To take a starter pinion out of mesh, the fork pulls on the rear half of a sliding collar. That half is wanted here, 50,000 a year. Heights are from the rear end of the sleeve that the collar slides on.
- Nothing may stand behind 0.
- Fork: two pads, 5 mm thick and 35 mm apart, pulling backwards with 100 N in all. They need 0.4 to 1 mm of play in front of this piece's flange.
- The collar's front half has its rear face at 6.5. From it a tube, 25.8 mm outside, runs back to 2.5; the two halves are joined there for good.
- A wire ring, 25 mm outside, sits on the sleeve from 1.1 to 2.5. It is fitted last, from behind, and opens to 26.4 mm on the way.
- The pads rub while the starter turns.

The piece has to reach from the pads' rear face to the tube, and go round the wire ring on the way. A stepped drawing in 0.8 mm DC01 does it in one piece. The 39.4 mm flange lies at the very rear, so its front face at 0.8 mm leaves the pads 5.7 mm, or 0.7 mm of play.

The step is 33 mm outside at its foot. With its 1 mm bend, the flange is flat from 34.5 mm, just inside the pads. Within, it leaves about 31 mm at the rear, enough to bring in the ring and the tool that spreads it. The step's wall leans by 10° to ease drawing.

The neck, 27.4 mm outside, fits round the tube and ends at 6.1 mm, short of the front half's face. It is laser welded from the rear. The collar is then carbonitrided as one against the rubbing pads.

The part in CadQuery (millimetres):

```python
"""Collar flange."""

from math import cos, radians, tan
import cadquery as cq

DISH_T = 1
TUBE_BORE = 23.8
FLANGE_D, FLANGE_T, FOOT_R, SHOULDER_R = 39.4, 0.8, 1, 0.5
STEP_D, STEP_H, STEP_DRAFT, NECK_H, NECK_R = 33, 4.2, 10, 6.1, 1
NECK_D = TUBE_BORE + 2 * DISH_T + 2 * FLANGE_T

t, foot = FLANGE_T, (STEP_D - FLANGE_T) / 2
neck_outer, neck_inner = NECK_D / 2, NECK_D / 2 - t


def wall_x(z, side):
    """Radius of the drafted wall at height z, on its outer (1) or inner (-1) face."""
    draft = radians(STEP_DRAFT)
    return foot - (z - t / 2) * tan(draft) + side * t / 2 / cos(draft)


# Corners of the section, each with its bend radius
upper = [
    (wall_x(t, 1), t, FOOT_R),
    (wall_x(STEP_H, 1), STEP_H, SHOULDER_R + t),
    (neck_outer, STEP_H, NECK_R),
]
lower = [
    (neck_inner, STEP_H - t, NECK_R + t),
    (wall_x(STEP_H - t, -1), STEP_H - t, SHOULDER_R),
    (wall_x(0, -1), 0, FOOT_R + t),
]

points = [
    (FLANGE_D / 2, 0),
    (FLANGE_D / 2, t),
    *[(x, z) for x, z, r in upper],
    (neck_outer, NECK_H),
    (neck_inner, NECK_H),
    *[(x, z) for x, z, r in lower],
    (FLANGE_D / 2, 0),
]

section = cq.Sketch().polygon(points)
for x, z, r in upper + lower:
    section = section.vertices(cq.selectors.NearestToPointSelector((x, z, 0))).fillet(r).reset()

result = cq.Workplane("XZ").placeSketch(section).revolve(360, (0, 0, 0), (0, 1, 0))
```
